The floor between two stacked goods bays of a delivery robot, half a metre up, where weight should be low. Coordinates are (rearward, right) from the robot's centre; heights are from its underside.

- It rests on pins in four 20 mm uprights at (-98, ±166) and (98, ±70). M5 screws enter the front pair's inner faces and the rear pair's rear faces, 17 up.
- It carries about 160 N: goods, liner and doors.
- Door drive on top: M4 at (-70, ±132), (96, -20); nuts and screw tips poke down beneath it.
- Below hang pivot pins with 7 mm spigots, at (-120, ±75), (-135, ±115).
- The upper bay's shut doors reach down to this plate's edge, and their lips end 12 mm inside a 450 x 376 outline with 80 mm corners. Close the gap to them to 3 mm at most.
- Outer panels fix 22 up: 6 mm studs sliding forward to (-62, ±174), and M4 at (216, ±90) and on both rear corners.
- Service panel M4 (176, ±54); circuit board on M3 at (128 and 184, -139 and -77); cables at (101, ±106).
- 2,000 a year.

Weight this high counts against stability, so the plate is 3.04 mm aluminium, about a third of the mass of the same plate in steel. Taken as a beam between the front uprights, 332 mm apart and 390 wide, 160 N gives 160 x 332 / 4 / 601 = 22 MPa. That leaves ample room for the holes.

It is laser-cut and folded, and all side fixings are tabs turned up from the one blank. Four 26 mm tabs meet the uprights through windows. Six 32 mm tabs take the outer panels: two with slots open to the rear, where the studs slide in, and four with M4 clinch nuts.

The front edge follows the body's outline 14 mm inside it, 2 mm behind the upper doors' lips, and so parts the bays. It keeps to that line back to x = -146, which takes it out to ±172, because the lips run back to ±174: if the plate stopped at ±166 here, as it does further back, the gap would grow from 3 to 8 mm over their last 22 mm. With the doors open this edge also stands bare where guests reach in, so after cutting it is broken by at least 0.3 mm, above and below. The model notes this break, but draws the edge square. The pivot holes are countersunk on top, so that the riveted pins finish flush under the door drive. Clearance holes take that drive's nuts and screw tips. Two 26 mm holes with grommets pass the cables.

The model, in build123d:

```python
"""Upper bay plate."""

from math import acos, asin, atan2, cos, degrees, hypot, pi, radians, sin, sqrt, tan
from build123d import *

SIDES = (1, -1)
UP = (0, 0, 1)
FRONT = (-1, 0, 0)
REAR = (1, 0, 0)
PLATE = 3.04
CLEAR = {2: 2.4, 2.5: 2.9, 3: 3.4, 4: 4.5, 5: 5.5, 6: 6.6, 10: 10.5}
LOOSE = {4: 5.2, 5: 6.2}  # where a large moulding meets folded sheet
CLINCH = {3: 4.2, 4: 5.4, 5: 6.4}
STANDOFF_HOLE = CLINCH[3]
END_X, CORNER_R = 225, 80
CORNER_X = END_X - CORNER_R
BODY_PLAN = (188, 106)
DOOR_SEAM_X = -146
LOWER_DOOR_SETBACK = 12
UPRIGHT, UPRIGHT_X, FRONT_UPRIGHT_Y, REAR_UPRIGHT_Y = 20, 98, 166, 70
GROMMET_HOLE = 26
LEVELS = (243, 519, 840)  # undersides of the lower bay plate, upper bay plate and roof
PLATE_HALF_W = 166
PLATE_FRONT_X = -184
PLATE_REAR_X = 209
FRAME_TAB_H, FRAME_SCREW_Z, PANEL_TAB_H, PANEL_SCREW_Z = 26, 17, 32, 22
PLATE_FRONT_Y = 142
FRONT_EDGE_BREAK = 0.3  # at least, above and below, where guests reach in; drawn square
HOOK_X = -62
HOOK_TAB_Y = 174
REAR_TAB_X, REAR_TAB_Y, CORNER_TAB_ANGLE, CORNER_TAB_INSET = 216, 90, 12, 3.4
TRUNK_HOLE = (101, 106)
CAP_SCREWS = ((-30, 168), (150, 142))
DRIVEN_PIVOT, DRIVEN_L, DRIVEN_ANGLE = (-120, 75), 80, 225
GUIDE_PIVOT, GUIDE_L, GUIDE_ANGLE = (-135, 115), 50, 230
DOOR_SWING = 92
LINK_W = 15
SPIGOT_D = 7
RIVET_HEAD_D = 9.4
SECTOR_EDGE = 10
SECTOR_EDGE_ANGLE = 50
BELT_PITCH = 3
BELT_L = 630
PULLEY_TEETH = (48, 16)
PITCH_R = [n * BELT_PITCH / (2 * pi) for n in PULLEY_TEETH]
BELT_SPAN = (BELT_L - pi * sum(PITCH_R)) / 2
BELT_CENTRES = (BELT_SPAN + sqrt(BELT_SPAN**2 - 2 * (PITCH_R[0] - PITCH_R[1]) ** 2)) / 2
MOTOR_Y = 14
BELT_ANGLE = degrees(asin((MOTOR_Y - DRIVEN_PIVOT[1]) / BELT_CENTRES))
MOTOR_X = DRIVEN_PIVOT[0] + BELT_CENTRES * cos(radians(BELT_ANGLE))
MOUNT_SCREW = (19, 38)
MOUNT_SHIFT = -7.5  # middle of the mount from the motor's shaft
DRIVE_SCREWS = ((-70, 132), (-70, -132), (96, -20))
LATCH_GUIDES = ((-135, 0), (100, 0))
SOLENOID_AT = (30, -20)
SOLENOID_HOLES = ((6, -14), (31, -14))
BUFFER_D = 12
BUFFER_REACH = (34, 24)
SWITCH_HOLES = ((-4.75, -10.7), (4.75, -10.7))
SWITCH_REACH = (29, 22)
SWITCH_PRESS = 0.95
DOOR_BOARD_AT = (156, -108)
DOOR_BOARD_HOLES = [(x, y) for x in (-28, 28) for y in (-31, 31)]
CAMERA_SCREW, SERVICE_SCREW = (200, 54), (176, 54)


def polar(centre, radius, angle):
    return (centre[0] + radius * cos(radians(angle)), centre[1] + radius * sin(radians(angle)))


def both_sides(*points):
    """The points, each with its mirror image across the middle plane."""
    return [(p[0], side * p[1], *p[2:]) for p in points for side in SIDES]


def facing(point, way, x_dir=None):
    """A place at the point whose z runs along the way."""
    return Location(Plane(origin=point, z_dir=way, x_dir=x_dir))


def plan(sizes, inset=0, z=0, crease=0, longer=0):
    """The robot's outline: flat ends, round corners and swelling sides, which leave the middle at the crease angle."""
    (half_width, corner_y), corner_x, end_x = sizes, CORNER_X + longer, END_X + longer - inset
    focus = polar((0, half_width), -CORNER_R, 90 - crease)
    lean = 2 * degrees(atan2(focus[1] - corner_y, corner_x - focus[0])) - crease
    x, y = polar((corner_x, corner_y), CORNER_R - inset, 90 - lean)
    with BuildSketch(Plane.XY.offset(z)) as outline:
        with BuildLine():
            for side in SIDES:
                middle = (0, side * (half_width - inset))
                Line((side * end_x, -corner_y), (side * end_x, corner_y))
                if not crease:
                    ThreePointArc((-x, side * y), middle, (x, side * y))
                for end in SIDES:
                    if crease:
                        TangentArc(middle, (end * x, side * y), tangent=(end, -side * tan(radians(crease))))
                    RadiusArc((end * x, side * y), (end * end_x, side * corner_y), end * side * (CORNER_R - inset))
        make_face()
    return outline.sketch


def folded(points, t, width):
    """A strip of sheet, bent at an inside radius of one thickness. Its underside follows the (x, z) points; it is centred on y = 0."""
    corners = [Vector(p) for p in points]
    ways = [(b - a).normalized() for a, b in zip(corners, corners[1:])]
    normals = [Vector(-way.Y, way.X) for way in ways]
    pairs = zip([normals[0], *normals], [*normals, normals[-1]])
    upper = [p + (a + b) * (t / (1 + a.dot(b))) for p, (a, b) in zip(corners, pairs)]
    with BuildPart() as strip:
        with BuildSketch(Plane.XZ) as section:
            Polygon(*corners, *upper[::-1], align=None)
            for k in range(1, len(corners) - 1):
                rises = ways[k - 1].cross(ways[k]).Z > 0
                for point, outside in ((corners[k], rises), (upper[k], not rises)):
                    fillet(section.vertices().sort_by_distance(point)[0], 2 * t if outside else t)
        extrude(amount=width / 2, both=True)
    return strip.part


def tab(t, width, height, root=1):
    """A flange whose outer face lies on x = 0. It reaches z = height, upward or downward."""
    heel = 0 if height > 0 else -t
    return folded([(-2 * t - root, 0), (heel, 0), (heel, height)], t, width)


PANEL_FIXINGS_Z = (LEVELS[0] + PANEL_SCREW_Z, LEVELS[1] + PANEL_SCREW_Z, LEVELS[2] + PLATE - PANEL_SCREW_Z)


def corner_screw(side, z, inset=0):
    """A place on the rear corner, square to its surface."""
    x, y = polar((CORNER_X, BODY_PLAN[1]), CORNER_R - inset, CORNER_TAB_ANGLE)
    return facing((x, side * y, z), (*polar((0, 0), 1, side * CORNER_TAB_ANGLE), 0))


UPRIGHTS = both_sides((-UPRIGHT_X, FRONT_UPRIGHT_Y), (UPRIGHT_X, REAR_UPRIGHT_Y))


def shifted(at, points):
    return [(at[0] + x, at[1] + y) for x, y in points]


def holes(d, points):
    """A sketch of round holes at the points."""
    with BuildSketch() as pattern:
        with Locations(*points):
            Circle(d / 2)
    return pattern.sketch


def panel_nuts(z):
    """Where the clinch nuts for the rear and side panels sit, on the inside of a plate's tabs."""
    rear = [facing((REAR_TAB_X - PLATE, side * REAR_TAB_Y, z), FRONT) for side in SIDES]
    return rear + [corner_screw(side, z, CORNER_TAB_INSET + PLATE) * Rot(180, 0, 0) for side in SIDES]


def plate_nuts(level):
    """The clinch nuts in the face of a bay plate or the roof."""
    return [*(DRIVE_SCREWS if level < 2 else []), *both_sides(SERVICE_SCREW if level == 1 else CAMERA_SCREW)]


def frame_screws(z):
    """Where the screws bear that hold a bay plate to the uprights."""
    front = [facing((-UPRIGHT_X, side * (FRONT_UPRIGHT_Y - UPRIGHT / 2 - PLATE), z), (0, -side, 0), UP) for side in SIDES]
    return front + [facing((UPRIGHT_X + UPRIGHT / 2 + PLATE, side * REAR_UPRIGHT_Y, z), REAR, UP) for side in SIDES]


DRIVEN_PIN = polar(DRIVEN_PIVOT, DRIVEN_L, DRIVEN_ANGLE)
GUIDE_PIN = polar(GUIDE_PIVOT, GUIDE_L, GUIDE_ANGLE)
MOUNT_SCREWS = [(MOTOR_X - MOUNT_SCREW[0], MOTOR_Y + MOUNT_SHIFT + side * MOUNT_SCREW[1]) for side in SIDES]


def guide_angle(swing):
    """The guide link's angle when the driven link has swung so far."""
    x, y = polar(DRIVEN_PIVOT, DRIVEN_L, DRIVEN_ANGLE - swing)
    dx, dy = x - GUIDE_PIVOT[0], y - GUIDE_PIVOT[1]
    span, reach = hypot(GUIDE_PIN[0] - DRIVEN_PIN[0], GUIDE_PIN[1] - DRIVEN_PIN[1]), hypot(dx, dy)
    return degrees(atan2(dy, dx) - acos((GUIDE_L**2 + reach**2 - span**2) / (2 * GUIDE_L * reach)))


GUIDE_OPEN = guide_angle(DOOR_SWING)
BUFFERS = [
    Pos(DRIVEN_PIVOT) * Rot(0, 0, SECTOR_EDGE_ANGLE) * Pos(BUFFER_REACH[0], SECTOR_EDGE + BUFFER_D / 2),
    Pos(GUIDE_PIVOT) * Rot(0, 0, GUIDE_OPEN) * Pos(BUFFER_REACH[1], -(LINK_W + BUFFER_D) / 2),
]
SWITCHES = [
    Pos(DRIVEN_PIVOT[0], -DRIVEN_PIVOT[1]) * Rot(0, 0, -SECTOR_EDGE_ANGLE) * Pos(SWITCH_REACH[0], SWITCH_PRESS - SECTOR_EDGE),
    Pos(GUIDE_PIVOT[0], -GUIDE_PIVOT[1]) * Rot(0, 0, 180 - GUIDE_OPEN) * Pos(-SWITCH_REACH[1], SWITCH_PRESS - LINK_W / 2),
]
SWITCH_SCREWS = [switch * Pos(p) for switch in SWITCHES for p in SWITCH_HOLES]
SOLENOID_SCREWS = shifted(SOLENOID_AT, SOLENOID_HOLES)
level = 1

roof, screw_z = level == 2, PANEL_FIXINGS_Z[level] - LEVELS[level]
tab_h = PLATE - PANEL_TAB_H if roof else PANEL_TAB_H
root = 2 * PLATE + 2
with BuildPart() as plate:
    with BuildSketch() as outline:
        half = [(PLATE_FRONT_X, PLATE_FRONT_Y), (-152, PLATE_HALF_W), (PLATE_REAR_X, PLATE_HALF_W)]
        Polygon(*[(x, -y) for x, y in half], *half[::-1], align=None)
        fillet(outline.vertices().group_by(Axis.X)[-1], 60)
        if level == 1:  # reaches the shut leaves over their whole width, and so parts the two bays
            add(plan(BODY_PLAN, LOWER_DOOR_SETBACK + 2) & Pos(DOOR_SEAM_X - END_X / 2, 0) * Rectangle(END_X, 2 * BODY_PLAN[0], mode=Mode.PRIVATE))
        if roof:
            with Locations(*both_sides((CAP_SCREWS[0][0], PLATE_HALF_W), (-UPRIGHT_X, PLATE_HALF_W))):
                RectangleRounded(24, 22, 5)
            add(holes(CLEAR[5], UPRIGHTS), mode=Mode.SUBTRACT)
            add(holes(LOOSE[4], both_sides(*CAP_SCREWS)), mode=Mode.SUBTRACT)
        else:
            with Locations(*both_sides((-UPRIGHT_X, FRONT_UPRIGHT_Y))):
                RectangleRounded(UPRIGHT + 8, UPRIGHT + 2 * root, 1.5, mode=Mode.SUBTRACT)
            with Locations(*both_sides((UPRIGHT_X, REAR_UPRIGHT_Y))):
                RectangleRounded(UPRIGHT + 2 * root, UPRIGHT + 8, 1.5, mode=Mode.SUBTRACT)
            add(holes(STANDOFF_HOLE, shifted(DOOR_BOARD_AT, DOOR_BOARD_HOLES)), mode=Mode.SUBTRACT)
            add(holes(10, MOUNT_SCREWS), mode=Mode.SUBTRACT)
            add(holes(CLEAR[4], SWITCH_SCREWS + BUFFERS + SOLENOID_SCREWS), mode=Mode.SUBTRACT)
            add(holes(CLEAR[5], LATCH_GUIDES), mode=Mode.SUBTRACT)
        add(holes(CLINCH[4], plate_nuts(level)), mode=Mode.SUBTRACT)
        add(holes(GROMMET_HOLE, both_sides(TRUNK_HOLE)), mode=Mode.SUBTRACT)
    extrude(amount=PLATE)
    if level > 0:
        with Locations(*[(x, y, PLATE) for x, y in both_sides(DRIVEN_PIVOT, GUIDE_PIVOT)]):
            CounterSinkHole(SPIGOT_D / 2, RIVET_HEAD_D / 2, PLATE, 90)
    for side in SIDES:
        with Locations(Pos(HOOK_X, side * HOOK_TAB_Y) * Rot(0, 0, side * 90)):
            add(tab(PLATE, 24, tab_h, root=3))
        with BuildSketch(Plane.XZ.offset(-side * HOOK_TAB_Y)):  # the side panel's stud slides in from the rear
            with Locations((HOOK_X + 10, screw_z)):
                SlotCenterToCenter(21, 7.4)
        extrude(amount=PLATE, both=True, mode=Mode.SUBTRACT)
        with Locations((REAR_TAB_X, side * REAR_TAB_Y)):
            add(tab(PLATE, 18, tab_h))
        with Locations(Pos(CORNER_X, side * BODY_PLAN[1]) * Rot(0, 0, side * CORNER_TAB_ANGLE) * Pos(CORNER_R - CORNER_TAB_INSET, 0)):
            add(tab(PLATE, 16, tab_h, root=9))
    with Locations(*panel_nuts(screw_z)):
        Hole(CLINCH[4] / 2, PLATE + 1)
    if not roof:
        for side in SIDES:
            front = Pos(-UPRIGHT_X, side * (FRONT_UPRIGHT_Y - UPRIGHT / 2)) * Rot(0, 0, side * 90)
            with Locations(front, Pos(UPRIGHT_X + UPRIGHT / 2, side * REAR_UPRIGHT_Y) * Rot(0, 0, 180)):
                add(tab(PLATE, UPRIGHT, FRAME_TAB_H, root=2))
        with Locations(*frame_screws(FRAME_SCREW_Z)):
            Hole(CLEAR[5] / 2, PLATE)

result = plate.part
```
